Aerials on a drone work best clear of its plates. This part holds two of them behind the tail. Datum: midway between two spacers, on the lower plate; y points forward.

- The spacers are round, 5 mm in diameter and 30 mm high, at x = ±10. They already stand on the lower plate when the part is fitted from above.
- The upper plate then closes the 30 mm space. Both plates end at y = −4.5.
- Video aerial: SMA bulkhead socket in a 6.5 mm hole, pointing backwards and 15 to 35 degrees upwards. Its nut and cable ferrule need a free way 10.5 mm in diameter and 25 mm long.
- Radio aerial: two thin ends, up to 3.5 mm thick, held at least 25 mm apart and 18 mm behind the plates.
- It must not rattle under rotor vibration.
- 150 a year.

Sloping faces, spread prongs and a cable way in one small piece suit printing, here in PA12, and 150 a year doesn't call for a mould.

Two 30 mm sleeves fill the height between the plates. Each bore is 5.5 mm with three small ribs that leave 4.9 mm, so each rib is crushed by 0.05 mm on a 5 mm spacer if the bore prints true. That alone doesn't rule out a rattle: a printed PA12 bore can come out 0.2 mm wide, which leaves 5.1 mm between the ribs and 0.1 mm of play. So each spacer gets a smear of epoxy round its side before the part is pushed on, which fills that play and sets there. If the part has to come off, the spacers' screws are undone and the spacers come away with it. A cone at the lower end guides the sleeve on.

The prongs spread by 17 degrees each and end in eyes with 4 mm holes, 27.5 mm apart and about 22 mm behind the plates. They are 4 mm thick and taper from 22 mm high at the root to 5 mm at the neck, as the bending falls off.

Between them, a 2.5 mm seat slopes 65 degrees, which points the video aerial 25 degrees above level. The socket's way is cut free behind it.

The part in FreeCAD (millimetres):

```python
"""Aerial fork. Two sleeves for the tail spacers, a sloping seat for the video aerial and two prongs whose eyes hold the radio aerial."""

import math
import FreeCAD as App
import Part
from FreeCAD import Vector

BAY = 30  # between the centre plates
SPACER_D = 5
TAIL_SPACER = (10, -129)
LEAD_IN = 0.5
FORK_SLEEVE_D, FORK_BORE_D = 8.5, SPACER_D + 0.5
RIBS, RIB_D, RIB_GRIP_D = 3, 1, SPACER_D - 0.1  # crush ribs in each bore; epoxy on the spacer fills the play if the bore prints wide
PRONG_X, PRONG_ANGLE, PRONG_T, PRONG_L, PRONG_EDGE_R = 5.7, 17, 4, 27.5, 1.2
PRONG_ROOT_Z, NECK_H, NECK_R, EYE_Z, EYE_D, EYE_HOLE_D = (6, 28), 5, 1.5, 13, 8, 4
SEAT_Y, SEAT_Z, SEAT_SLOPE, SEAT_L, SEAT_T, SMA_HOLE_D = 8.7, 17, 65, 15, 2.5, 6.5  # SMA bulkhead socket
SMA_WAY_D, SMA_WAY_L = 10.5, 25  # kept free behind the seat for the socket's hexagon and ferrule

prong = App.Placement(
    Vector(PRONG_X, 0, 0),
    App.Rotation(Vector(0, 0, 1), PRONG_ANGLE - 90) * App.Rotation(Vector(1, 0, 0), 90),
)
neck = [Vector(PRONG_L - math.sqrt(EYE_D**2 - NECK_H**2) / 2, EYE_Z + k * NECK_H / 2, -PRONG_T / 2) for k in (-1, 1)]  # where the prong's edges run into its eye
seat = App.Placement(Vector(0, -SEAT_Y, SEAT_Z), App.Rotation(Vector(1, 0, 0), SEAT_SLOPE))
seat_ends = [k * SEAT_L / 2 for k in (-1, 1)]
seat_side = [(PRONG_X + (SEAT_Y - s * math.cos(math.radians(SEAT_SLOPE))) * math.tan(math.radians(PRONG_ANGLE)), s) for s in seat_ends]

# prong, drawn flat and then set upright
root = [Vector(0, z, -PRONG_T / 2) for z in PRONG_ROOT_Z]
edges = Part.makePolygon([neck[1], root[1], root[0], neck[0]]).Edges
edges.append(Part.Arc(neck[0], Vector(PRONG_L + EYE_D / 2, EYE_Z, -PRONG_T / 2), neck[1]).toShape())
profile = Part.Wire(edges)
fork = Part.Face(profile).extrude(Vector(0, 0, PRONG_T))
neck_edges = [e for e in fork.Edges if abs(e.CenterOfMass.z) < 0.001 and e.CenterOfMass.x > 1]
fork = fork.makeFillet(NECK_R, neck_edges)
rim_edges = [e for e in fork.Edges if abs(abs(e.CenterOfMass.z) - PRONG_T / 2) < 0.001 and e.CenterOfMass.x > 0.001]
fork = fork.makeFillet(PRONG_EDGE_R, rim_edges)
fork = fork.cut(Part.makeCylinder(EYE_HOLE_D / 2, PRONG_T + 2, Vector(PRONG_L, EYE_Z, -PRONG_T / 2 - 1)))
fork = fork.transformed(prong.toMatrix())

# sleeve with its ribbed bore
spacer = Vector(TAIL_SPACER[0], 0, 0)
fork = fork.fuse(Part.makeCylinder(FORK_SLEEVE_D / 2, BAY, spacer)).removeSplitter()
bore = Part.makeCylinder(FORK_BORE_D / 2, BAY, spacer)
for i in range(RIBS):
    a = 2 * math.pi * i / RIBS
    rib = spacer + Vector(math.cos(a), math.sin(a), 0) * (FORK_BORE_D / 2)
    bore = bore.cut(Part.makeCylinder(RIB_D / 2, BAY, rib))
fork = fork.cut(bore)
fork = fork.cut(Part.makeCylinder(RIB_GRIP_D / 2, BAY, spacer))
lead_in_r = FORK_BORE_D / 2 + LEAD_IN
fork = fork.cut(Part.makeCone(lead_in_r, 0, lead_in_r / math.tan(math.radians(30)), spacer))
fork = fork.removeSplitter()
fork = fork.fuse(fork.mirror(Vector(0, 0, 0), Vector(1, 0, 0)))

# seat between the prongs
sma_way = Part.makeCylinder(SMA_WAY_D / 2, SMA_WAY_L, Vector(0, 0, -SEAT_T / 2), Vector(0, 0, -1))
fork = fork.cut(sma_way.transformed(seat.toMatrix()))
corners = [Vector(x, s, -SEAT_T / 2) for x, s in seat_side + [(-x, s) for x, s in reversed(seat_side)]]
plate = Part.Face(Part.makePolygon(corners + corners[:1])).extrude(Vector(0, 0, SEAT_T))
plate = plate.cut(Part.makeCylinder(SMA_HOLE_D / 2, SEAT_T + 2, Vector(0, 0, -SEAT_T / 2 - 1)))
fork = fork.fuse(plate.transformed(seat.toMatrix())).removeSplitter()

result = fork
Part.show(result)
```
